A toy car's circuit board lies flat on two plastic beams and needs fixing at two diagonal corners, by a child, without tools.

Zero is the face where board and beam touch. Above it the board is 1.6 mm thick with a 4.8 mm hole. Below, the beam is 8 mm thick with a 4.8 mm hole, recessed 6.2 mm wide and 0.8 deep at each end. Over the last 0.25 mm before each recess the hole flares to 5.04 mm, as a lead-in. Nothing may lift the board off the beam, or stand out under the beam.

Board, cell and controller weigh about 0.1 kg together, and the car gets turned upside down. The board must snap on with a light push, since it carries soldered parts, and come off again by hand. We use 40,000 a year.

The difficulty is the short side. Arms that stood only on the board's 1.6 mm would be too stiff to snap gently. So the upper slot starts at the tip, 3 mm above the beam, and runs 5.3 mm down, well into the beam. Below, a second slot of 4.6 mm does the same for the beam's end. Both widen from 1.2 to 2.4 mm over their last 1.6, which thins the arms at their roots and softens them further. A bridge of 1.1 mm joins the two halves.

Each end has a 5.2 mm lip, with a back that slopes at 30 degrees for pulling off. The collar, 6 x 0.7 mm, lies wholly in the beam's recess, so the board rests flat.

Nylon takes the repeated bending. Core slides from both ends form the 3.2 mm bore, and the gate sits on the collar's flat, beside the slot.

The model, in build123d:

```python
"""Board pin."""

import math
from build123d import *

UP, DOWN = (Align.CENTER, Align.CENTER, Align.MIN), (Align.CENTER, Align.CENTER, Align.MAX)
CUT, COMMON = Mode.SUBTRACT, Mode.INTERSECT
DRAFT = 0.6
TAPER = math.tan(math.radians(DRAFT))
GRID = 8
CBORE_H = 0.8
PIN_D, PIN_BORE, COLLAR_D, COLLAR_H = 4.76, 3.2, 6, 0.7
LIP_D, LIP_FLATS, NOSE_D, SLOT_W, SLOT_L = 5.2, 4.84, 4.5, 1.2, 6
LIP_RAMP, LIP_LAND = 30, 0.1  # the lip's back slopes so that fingers pull the pin out again
LIP_RISE = (LIP_D - PIN_D) / 2 / math.tan(math.radians(LIP_RAMP))
GRIP = GRID - CBORE_H - 0.2  # the lip starts in the hole's lead-in
BOARD_PIN_L, BOARD_PIN_SLOTS = 3, (4.6, 5.3)  # the short end, through the board; the slots below and above
WAIST_W, WAIST_L = 2.4, 1.6  # the arms are short, and thinned at their roots to spring more lightly
BOARD_T = 1.6


def turned(points):
    """A profile of (radius, z) points, to be revolved about z."""
    with BuildSketch(Plane.XZ) as profile:
        with BuildLine():
            Polyline(points, close=True)
        make_face()
    return profile.sketch


def pin_end(length, grip):
    """The outline of a pin's end; the snap lip begins after grip."""
    return [(PIN_D / 2, grip), (LIP_D / 2, grip + LIP_RISE), (LIP_D / 2, grip + LIP_RISE + LIP_LAND), (NOSE_D / 2, length - 0.05), (PIN_BORE / 2, length - 0.05)]


def shank(outline, collar):
    """The revolved outline and a collar between those heights. Lips are oval, as the arms spring one way only; the collar's flats take the gate."""
    with BuildPart() as body:
        revolve(turned(outline), Axis.Z)
        with BuildSketch():
            SlotOverall(LIP_D + 0.04, LIP_FLATS)
        extrude(amount=2 * GRID, both=True, mode=COMMON)
        with BuildSketch(Plane.XY.offset(collar[0])):
            Circle(COLLAR_D / 2)
            Rectangle(GRID, LIP_FLATS, mode=COMMON)
            Circle(PIN_BORE / 2 + 0.2, mode=CUT)
        extrude(amount=collar[1] - collar[0])
    return body.part


def pin(length, grip, collar=(-COLLAR_H, COLLAR_H), slots=(SLOT_L, SLOT_L)):
    """A hollow pin, slotted at both ends: one grid long below z = 0, and that long above."""
    lower, half = [(r, -z) for r, z in pin_end(GRID, GRIP)], (length + GRID) / 2
    with BuildPart() as body:
        add(shank([*lower[::-1], *pin_end(length, grip), (PIN_BORE / 2 - half * TAPER, half - GRID)], collar))
        with Locations((0, 0, -GRID)):
            Box(SLOT_W, GRID, slots[0], align=UP, mode=CUT)
        with Locations((0, 0, length)):
            Box(SLOT_W, GRID, slots[1], align=DOWN, mode=CUT)
    return body.part


with BuildPart() as body:
    add(pin(BOARD_PIN_L, BOARD_T - 0.05, (-COLLAR_H, 0), BOARD_PIN_SLOTS))
    with Locations((0, 0, BOARD_PIN_SLOTS[0] - GRID - WAIST_L), (0, 0, BOARD_PIN_L - BOARD_PIN_SLOTS[1])):
        Box(WAIST_W, GRID, WAIST_L, align=UP, mode=CUT)

result = body.part
```
